A lifeline hangs from a forged eye whose shank passes down through the top of a steel frame. This part holds the shank in the frame and lets the frame swivel under it. Heights are from the rope drum's axis.

- Shank: M10 x 1.25, with its lower end at 62.8 mm and thread up to 83.8 mm. A 2.5 mm cross hole at 78 mm, drilled once the nut is set, takes a spring pin 14 mm long.
- Frame: two plates, together from 65 to 73 mm, with a 15.8 mm hole.
- Below, the rope on the drum reaches up to 56.2 mm and must never touch.
- The drum's flanges turn on either side, 31 mm apart.
- The housing closes round the shank at 92 mm.
- Static pull 13.3 kN; it must not unscrew, however often the unit turns.
- Used outdoors, 20,000 a year.

Only 8.8 mm lies between the frame and the rope, too little for an ordinary M10 nut with a pin through it. So the nut is a sleeve. A hexagon head of 22 mm across flats and only 3 mm height bears under the frame, which leaves 5.8 mm to the rope. A 15 mm spigot, 17 mm long, rises through the frame and carries most of the thread.

The spigot turns in the frame's hole with 0.8 mm of play, so the swivel runs on a smooth cylinder and not on the thread. The cross hole lies 5 mm above the frame, where the pin is clear of the plates.

At 13.3 kN the head shears over π × 15 × 3 = 141 mm², at 94 MPa, and the spigot's wall, 86 mm² beside the cross hole, sees at most 155 MPa. Bolt steel 23MnB4 is ample. The nut is cold formed, bored, tapped and zinc-plated. Its cross hole waits for assembly: the nut is set on the shank for end play, and both are then drilled in one pass for the pin. Drilled apart, the two holes would line up in direction only every half turn, or 0.625 mm of height, and could miss each other by 0.3 mm.

The model, in CadQuery:

```python
"""Eye nut. z = 0 is the underside of its head, 62 mm above the drum's axis."""

import math
import cadquery as cq

FRAME_T = 4
LAP_Y = 69
SHANK_D = 10
EYE_NUT_AF = 22
EYE_NUT_H = 3
EYE_PIN_D = 2.5
SPIGOT_D = 15
SPIGOT_H = 17
EYE_PIN_Y = 78
EYE_NUT_Y = LAP_Y - FRAME_T - EYE_NUT_H


def turned(profile):
    """A profile of (radius, height) corners, revolved."""
    return cq.Workplane("XZ").polyline(profile).close().revolve(360, (0, 0, 0), (0, 1, 0))


def nut_profile(across, height):
    r = across / math.sqrt(3)
    return [(0, 0), (across / 2, 0), (r, 0.7), (r, height - 0.7), (across / 2, height), (0, height)]


def hex_nut(across, height):
    return (
        cq.Workplane("XY")
        .polygon(6, 2 * across / math.sqrt(3))
        .extrude(height)
        .intersect(turned([(r * 1.002, z) for r, z in nut_profile(across, height)]))
    )


nut = (
    hex_nut(EYE_NUT_AF, EYE_NUT_H)
    .union(cq.Workplane("XY", origin=(0, 0, EYE_NUT_H)).circle(SPIGOT_D / 2).extrude(SPIGOT_H))
    .faces(">Z")
    .workplane(origin=(0, 0, 0))
    .hole(SHANK_D)
)
# Drilled through nut and shank together, once the nut is set
pin_hole = (
    cq.Workplane("XZ", origin=(0, 0, EYE_PIN_Y - EYE_NUT_Y))
    .circle(EYE_PIN_D / 2)
    .extrude(SPIGOT_D, both=True)
)

result = nut.cut(pin_hole)
```
